Close an opening in a painted cabinet so that a technician can open it without a tool. The opening is 131 mm wide and 333 mm high, with 2 mm corner radii, in 2 mm sheet. Two straps cross behind it, flat against the back of the sheet. Each holds a 20 mm magnet, level with the strap's front. Measured from the opening's lower edge, the magnets are 133 and 303 mm up, and the straps reach 16 mm above and below them. Behind the rest there is free space. The front should be flush, with nothing to catch a sleeve. Only low-voltage wiring and air hoses lie behind. Indoor use; 300 a year.

The magnets should grip the hatch itself, so it must be steel. I take 2 mm DC01, the same as the cabinet: lying on the straps, it ends flush with the front.

It needs no handle. The lower strap ends 117 mm above the opening's edge, and nothing supports the hatch below that. A thumb on the lower end rocks it about this strap; 10 mm in at the bottom brings the top some 18 mm out, enough to take hold of.

The plate is 129 x 331 mm, with 1 mm of gap all round. That leaves room for paint and for the tilt, yet looks closed. Corners of 1.5 mm follow those of the opening. It is a flat laser cut with brushed edges, without holes or bends.

The model, in CadQuery:

```python
"""Right hatch. Heights are from the floor: the opening's lower edge is at z = 242. Its middle is at x = 0, and the hatch's front at y = 0."""

import cadquery as cq

SKIN = 2
EDGE_BREAK = 0.3  # on the cut edges that hands meet; sheets are brushed to it before they are bent and coated
HATCH_X = (471, 602)
RIGHT_HATCH_Z = (242, 575)
HATCH_GAP = 1


def hatch(z):
    width = HATCH_X[1] - HATCH_X[0] - 2 * HATCH_GAP
    height = z[1] - z[0] - 2 * HATCH_GAP
    return (
        cq.Workplane("XY", origin=(0, 0, z[0] + HATCH_GAP))
        .box(width, SKIN, height, centered=(True, False, False))
        .edges("|Y")
        .fillet(1.5)
    )


def make_right_hatch(brushed=True):
    part = hatch(RIGHT_HATCH_Z)
    if brushed:
        part = part.faces("<Y or >Y").edges().chamfer(EDGE_BREAK)
    return part


result = make_right_hatch()
```
